A machine table is bolted to this body, which rides a 28 mm wide, 25 mm high rail on two rows of 6.35 mm balls. Measured from the rail's middle and the bed, the rows run at 14.5 and 19 mm, and the unloaded balls return at 25.5 and 19 mm. The table needs a face 42 mm up, 90 mm wide, with four M10 screws on 72 mm across by 52 mm along. End caps are held by M3 screws, reaching up to 7.7 mm deep, at 25 mm out and 30 and 12.5 mm up; the upper ones have 5.3 mm spigots, 1.5 mm long. A 1.4 mm thick sealing strip lies in each leg, centred 11.25 mm up and reaching out to 20 mm. Loads are 40 kN down, up or sideways, with ten balls a row bearing fully. Limits are 1.3 kg and 6 mm of free height over the bed. Yearly need: 50,000.

The raceways must be hard and the threads tough, so I take 16MnCr5: drop forged, machined soft, carburised with the threads kept soft, then ground. The flanks slope at 15 degrees, release from the die and stay as forged.

Ten balls take 63.5 mm. With 8 mm at each end where the raceway falls away by 0.06 mm, to load balls gradually, the body is 80 mm long. The raceways are gothic arches of 3.3 mm radius that bear at 45 degrees.

The return bores are 6.8 mm, 0.45 mm over the ball. Round 14 mm reliefs under the M10 holes cut into the flanks and leave 1.1 mm to these bores, the thinnest wall.

The roof is 16 mm thick, 15.5 mm at two shallow reliefs that part the top into three ground pads. At 40 kN of lift it bends with 725 N·m, about 240 MPa. Slots 1.5 mm high take the strips, and 5.5 mm seats locate the spigots.

The part in CadQuery (millimetres):

```python
"""Carriage body."""

import math
import cadquery as cq

SIDES = (1, -1)
RAIL_W, RAIL_H = 28, 25
BALL_D = 6.35
RUN_GAP = 1  # between rail and carriage body
BALL_Y, BALL_Z = (RAIL_W + RUN_GAP) / 2, 19
ARC_R = 0.52 * BALL_D
ARC_SHIFT = (ARC_R - BALL_D / 2) * math.sin(math.radians(45))
CROWN, CROWN_L = 0.06, 8  # the carriage's raceways fall away at each end, so that a ball takes its load gradually
MOUTH, MOUTH_L = 0.45, 0.8  # cone at each end of these raceways
RETURN_D = 6.8  # return passage
TURN_R = 5.5
TURN_Y = BALL_Y + TURN_R
RETURN_Y = TURN_Y + TURN_R
BODY_L, BODY_W, TOP_Z, LEG_Z = 80, 90, 42, 9
FLANGE_T, FLANGE_EDGE, ROOT_R = 10, 1, 1
FLANK_Y, FLANK_ANGLE, FLANK_R, LEG_EDGE = 39.5, 15, 3, 2  # the root radius is the least that the forging die allows
FLANGE_Z = TOP_Z - FLANGE_T
HEEL_Y = FLANK_Y - (FLANGE_Z - LEG_Z - LEG_EDGE) * math.tan(math.radians(FLANK_ANGLE))
PAD_Y0, PAD_Y1, PAD_STEP = 7, 20.5, 0.5  # two reliefs part the three ground pads
MOUNT_X, MOUNT_Y, MOUNT_D, MOUNT_SINK = 52, 72, 10, 10.6
RELIEF_D, RELIEF_Y, CORNER_R = 14, 37, 0.5  # the reliefs under the holes leave a wall to the return bores
CROWNING = [(-BODY_L / 2, CROWN), (CROWN_L - BODY_L / 2, 0), (BODY_L / 2 - CROWN_L, 0), (BODY_L / 2, CROWN)]
SCREW_D = 3
SCREW_Y, SCREW_TOP_Z, SCREW_LOW_Z = 25, 30, 12.5
TAP_DEEP, TAP_DRILL, TAP_DRILL_DEEP = 9, 2.5, 11.5
SEAT_D = 5.5
SEAT_DEEP = 2
SCREWS = [(side * SCREW_Y, z) for z in (SCREW_TOP_Z, SCREW_LOW_Z) for side in SIDES]
UPPER = SCREWS[:2]
STRIP_Y = 20
STRIP_Z = 11.25
STRIP_T = 1.4
STRIP_PLAY = 0.1
STRIP_SLOT = STRIP_T + STRIP_PLAY


def raceway(x, fall):
    """Gothic arch round the ball, its root toward the leg."""
    mid = BALL_Y - ARC_SHIFT
    half_w = math.sqrt(ARC_R**2 - ARC_SHIFT**2)
    half_h = ARC_R - ARC_SHIFT
    return (
        cq.Workplane("YZ", origin=(x, fall, 0))
        .moveTo(mid + half_w, BALL_Z)
        .threePointArc((mid, BALL_Z + half_h), (mid - half_w, BALL_Z))
        .threePointArc((mid, BALL_Z - half_h), (mid + half_w, BALL_Z))
        .close()
        .val()
    )


def crowned_raceway():
    """One raceway of the carriage, with the cones at its mouths."""
    groove = cq.Workplane(obj=cq.Solid.makeLoft([raceway(x, fall) for x, fall in CROWNING], True))
    for end in SIDES:
        mouth = cq.Solid.makeCone(
            BALL_D / 2 - MOUTH,
            BALL_D / 2 + MOUTH,
            2 * MOUTH_L,
            cq.Vector(end * (BODY_L / 2 - 2 * MOUTH_L), BALL_Y, BALL_Z),
            cq.Vector(end, 0, 0),
        )
        groove = groove.union(cq.Workplane(obj=mouth))
    return groove


def body_blank():
    side, inner, roof = BODY_W / 2, RAIL_W / 2 + RUN_GAP, RAIL_H + RUN_GAP
    pad_relief = (
        cq.Workplane("XY")
        .box(BODY_L, PAD_Y1 - PAD_Y0, FLANGE_T, centered=(True, False, False))
        .edges("|X")
        .fillet(CORNER_R)
        .translate((0, PAD_Y0, TOP_Z - PAD_STEP))
    )
    strip_slot = cq.Workplane("XY").box(BODY_L, 2 * STRIP_Y, STRIP_SLOT).translate((0, 0, STRIP_Z))
    return (
        cq.Workplane("YZ", origin=(-BODY_L / 2, 0, 0))
        .polyline([(0, roof), (inner, roof), (inner, LEG_Z), (HEEL_Y - LEG_EDGE, LEG_Z),
                   (HEEL_Y, LEG_Z + LEG_EDGE), (FLANK_Y, FLANGE_Z), (side, FLANGE_Z),
                   (side, TOP_Z - FLANGE_EDGE), (side - FLANGE_EDGE, TOP_Z), (0, TOP_Z)])
        .close()
        .extrude(BODY_L)
        .edges("|X")
        .edges(cq.selectors.NearestToPointSelector((0, inner, roof)))
        .fillet(ROOT_R)
        .edges("|X")
        .edges(cq.selectors.NearestToPointSelector((0, FLANK_Y, FLANGE_Z)))
        .fillet(FLANK_R)
        .cut(pad_relief)
        .mirror("XZ", union=True)
        .cut(strip_slot)
    )


return_bores = (
    cq.Workplane("YZ", origin=(-BODY_L / 2, 0, 0))
    .pushPoints([(side * RETURN_Y, BALL_Z) for side in SIDES])
    .circle(RETURN_D / 2)
    .extrude(BODY_L)
)
groove = crowned_raceway()
reliefs = (
    cq.Workplane("XY")
    .rarray(MOUNT_X, 2 * RELIEF_Y, 2, 2)
    .circle(RELIEF_D / 2)
    .extrude(FLANGE_Z)
    .faces(">Z")
    .edges()
    .fillet(CORNER_R)
)

body = (
    body_blank()
    .cut(return_bores)
    .cut(groove)
    .cut(groove.rotate((0, 0, 0), (0, 0, 1), 180))
    .cut(reliefs)
    .copyWorkplane(cq.Workplane("XY", origin=(0, 0, TOP_Z)))
    .rarray(MOUNT_X, MOUNT_Y, 2, 2)
    .cskHole(MOUNT_D, MOUNT_SINK, 90)
)
for end in SIDES:
    end_plane = cq.Plane(origin=(end * BODY_L / 2, 0, 0), xDir=(0, end, 0), normal=(end, 0, 0))
    body = (
        body.copyWorkplane(cq.Workplane(end_plane))
        .pushPoints(SCREWS)
        .hole(SCREW_D, TAP_DEEP)
        .pushPoints(SCREWS)
        .hole(TAP_DRILL, TAP_DRILL_DEEP)
        .pushPoints(UPPER)
        .hole(SEAT_D, SEAT_DEEP)
    )

result = body
```
